- Removable cup for 0.17 kg of lunar soil simulant, packed to 1.8 g/cm³ by shaking at 200 Hz.
- Datum: centre of the seat it stands on, z up.
- It stands between four springy fingers on ±x and ±y, each 14 mm wide and 22.5 mm high, with faces 24.45 mm from the axis.
- Each finger has a catch. A ramp leans inward at 8° from z 14 to a crest 23.95 mm from the axis, at z 17.6 to 18.2. The catches must hold the cup down, yet let go to a hand pull.
- Soil drops in from a chute 81 mm above the seat. The cup must rise clear of the fingers beneath it.
- Abrasive dust, up to 120 °C.
- Ten a year, plus whatever spares are ordered.

0.17 kg at 1.8 g/cm³ is 94 cm³. A diameter of 48.5 mm leaves 0.2 mm to each finger, and a height of 57 mm gives about 95 cm³. Lifted 22.5 mm to clear the fingers, the rim reaches 79.5 mm, just under the chute.

A round, thin-walled cup in tens is a turning job: 6061-T6 bar, with a 0.8 mm wall and a 1 mm floor. The outer bottom edge has a 1.5 mm radius, which leads it between the fingers.

Four flat notches, 0.35 mm deep, are milled from z 16.8 to 20.8 for the catches. At the lower edge the ramp stands 24.06 mm from the axis and the cup's wall 24.25 mm, so the finger stays pushed back by 0.19 mm and presses the cup onto its seat. The same shallow ramp lets it out by hand.

Up to z 22 the wall is 1.2 mm, so that 0.85 mm remains behind each notch. Anodising resists the abrasive soil.

The part in CadQuery (millimetres):

```python
"""Cup."""

import cadquery as cq

FINGER_W = 14
CUP_D = 48.5
CUP_H = 57
CUP_WALL = 0.8
CUP_FLOOR = 1
CUP_EDGE_R = 1.5
NOTCH_Z, NOTCH_H, NOTCH_DEPTH = 16.8, 4, 0.35  # one behind each finger
CUP_BAND_WALL, CUP_BAND_TO, CUP_BAND_TAPER = 1.2, 22, 3  # the wall is thicker up to the notches

bore, band = CUP_D / 2 - CUP_WALL, CUP_D / 2 - CUP_BAND_WALL
inner_r = CUP_EDGE_R - CUP_WALL

cup = (
    cq.Workplane("XZ")
    .moveTo(0, 0)
    .lineTo(CUP_D / 2 - CUP_EDGE_R, 0)
    .tangentArcPoint((CUP_D / 2, CUP_EDGE_R), relative=False)
    .lineTo(CUP_D / 2, CUP_H)
    .lineTo(bore, CUP_H)
    .lineTo(bore, CUP_BAND_TO + CUP_BAND_TAPER)
    .lineTo(band, CUP_BAND_TO)
    .lineTo(band, CUP_FLOOR + inner_r)
    .tangentArcPoint((band - inner_r, CUP_FLOOR), relative=False)
    .lineTo(0, CUP_FLOOR)
    .close()
    .revolve(360, (0, 0, 0), (0, 1, 0))
)

notches = (
    cq.Workplane("XY", origin=(0, 0, NOTCH_Z))
    .polarArray(CUP_D / 2, 0, 360, 4)
    .rect(2 * NOTCH_DEPTH, FINGER_W)
    .extrude(NOTCH_H)
)

result = cup.cut(notches)
```
